Below the floor of a shower, this vessel holds the water that blocks sewer gas, and it is lifted out and taken off for rinsing. Heights are from the shoulder on which the trap hangs. A flat tube feeds it: end centres 159 mm apart, back rounded to 16.2 mm radius, front face 3.2 mm behind the centre line, lower edge at -60 mm. Two sprung catches, 9 mm wide, hang from the tube at x = ±99.2 mm and hook inward at -24 mm. Two spacers on the tube's front, 1.8 mm thick at x = ±45 mm, reach 5.2 mm before the centre line, and from -9.7 mm upward 7 mm before it. The whole passes a neck of 205 x 39 mm, and the sump's floor can come up to -70.5 mm. Water must stand 50 mm above the tube's edge, then spill over the front; 40 l/min and an 8 mm ball must pass. Full, it weighs about 3 N. We need 30,000 a year.

The rim is the spill edge, so it lies 50 mm above the tube's edge, at -10 mm. The inner floor is at -68.5 mm, which gives 8.5 mm under the tube. With a 1.5 mm floor the underside is at -70 mm, only 0.5 mm above the sump at its closest.

In plan the back follows the tube at 16.5 mm radius with 0.3 mm of play, and the spacers have the same play to the front wall and above the rim, so the tube locates it. The front is flat, 7 mm before the centre line: that leaves 8.7 mm for water to rise inside and about 12 mm for it to fall between cup and neck.

It is injection-moulded polypropylene with 1.5 mm walls and 0.5° of draft. Long thin walls lean in as they shrink, so three gussets, 1 mm thick and 7 mm high, cross the floor in line with the flow, 45 mm apart, so the ball passes between them. A lug at each end, 1.6 mm proud and 14 mm high, gives the catches an edge to hook under.

CAD program (CadQuery, mm):

```python
"""Trap cup. Its rim is the spill edge; the dip tube's catches hook under the lugs at its ends."""

import cadquery as cq

FINE_DRAFT = 0.5
TRAP_WALL, WATER_SEAL, SPILL_Z, UNDER_GAP = 1.5, 50, -10, 8.5
CUP_R = 18
CUP_SPAN = 159
CUP_FRONT = -7
CUP_CORNER = 5
LUG = 1.6
LUG_H = 14
CATCH_W = 9
SPACER_X = 45
GUSSETS, GUSSET_H, GUSSET_T = 3, 7, 1
TUBE_Z = SPILL_Z - WATER_SEAL
CUP_END = CUP_SPAN / 2 + CUP_R


def downward(z):
    return cq.Workplane(cq.Plane(origin=(0, 0, z), xDir=(1, 0, 0), normal=(0, 0, -1)))


def flatted(radius, front, corner, top, bottom, foot, span=CUP_SPAN):
    """An oval with a flat front, which narrows from top to bottom; foot rounds its lower edge."""
    outline = (
        cq.Sketch()
        .slot(span, 2 * radius)
        .push([(0, front - radius)])
        .rect(2 * span, 2 * radius, mode="s")
        .reset()
        .vertices("<Y")
        .fillet(corner)
        .reset()
    )
    return (
        cq.Workplane("XY", origin=(0, 0, top))
        .placeSketch(outline)
        .extrude(bottom - top, taper=FINE_DRAFT)
        .faces("<Z")
        .edges()
        .fillet(foot)
    )


def cup_form(inset):
    floor = TUBE_Z - UNDER_GAP - TRAP_WALL + inset
    return flatted(CUP_R - inset, CUP_FRONT + inset, CUP_CORNER - inset, SPILL_Z, floor, foot=CUP_CORNER - 1 - inset)


def cup_room():
    """Gussets across the floor, in line with the flow, keep the long walls from leaning in as they shrink."""
    gussets = (
        downward(TUBE_Z - UNDER_GAP + GUSSET_H)
        .rarray(SPACER_X, 1, GUSSETS, 1)
        .rect(GUSSET_T, 2 * CUP_R)
        .extrude(GUSSET_H, taper=-FINE_DRAFT)
    )
    return cup_form(TRAP_WALL).cut(gussets)


lugs = downward(SPILL_Z).rect(2 * (CUP_END + LUG), CATCH_W).extrude(LUG_H, taper=FINE_DRAFT)

result = cup_form(0).union(lugs).cut(cup_room())
```
